Two upright sides of a toy car, 3 mm thick and 38 mm apart between centres, slope down to the front at 17 degrees and need a plate across them that ties them together and finishes the nose. Each slope carries a tenon 9.8 mm long, 3 mm thick and 2.6 mm high, with a small crush node on each end that makes it 10.2 mm long there. From the line through the tenons' middles, measured along the slope, a solar panel ends 19.2 mm behind, and the plate's underside would touch the deck 12.6 mm ahead. The deck below is 60 mm wide. Wheels and deck reach further forward and take any crash, so the plate sees only handling. Production is 30,000 a year, and a child presses it on.

With so little load, the plate only has to hold the sides at their distance and look right. It is laser-cut from 3 mm plywood, with the face grain along the span, because it bridges the sides in that direction.

Two mortises, 10 x 3 mm and 38 mm apart, take the tenons. The nodes are 0.1 mm too long at each end, so they crush as the plate goes on and hold it without glue. The tenons end 0.4 mm below the upper face, so nothing stands out.

The plate is 60 mm wide, flush with the deck. It runs from 8.7 mm behind the tenons' middle to 11 mm ahead. That stays 10.5 mm clear of the panel and stops short of the deck. It leaves 3.7 mm of wood behind each mortise and 6 mm in front.

The two front corners have 10 mm radii, which make the nose round and safe to hold. The rear corners stay square.

The part in build123d (millimetres):

```python
"""Nose plate."""

from build123d import *

PLY = 3
CORNER_R = 10  # front corners
NIB_W, NIB_H = 0.5, 0.15  # what is left of a bridge that held a plate in the kit's sheet
DECK_W = 60
SIDE_Y = 19
NOSE_FRONT, NOSE_BACK, NOSE_TENON = 11, -8.7, 10


def nib():
    """Stands across an edge that runs along x."""
    with BuildSketch(mode=Mode.PRIVATE) as stub:
        Rectangle(NIB_W, 2 * NIB_H)
    return stub.sketch


with BuildPart() as nose:
    with BuildSketch() as outline:
        with Locations((NOSE_BACK, 0)):
            Rectangle(NOSE_FRONT - NOSE_BACK, DECK_W, align=(Align.MIN, Align.CENTER))
        fillet(outline.vertices().group_by(Axis.X)[-1], CORNER_R)
        with GridLocations(0, 2 * SIDE_Y, 1, 2):
            Rectangle(NOSE_TENON, PLY, mode=Mode.SUBTRACT)
        with GridLocations(0, DECK_W, 1, 2):
            add(nib())
    extrude(amount=PLY)

result = nose.part
```
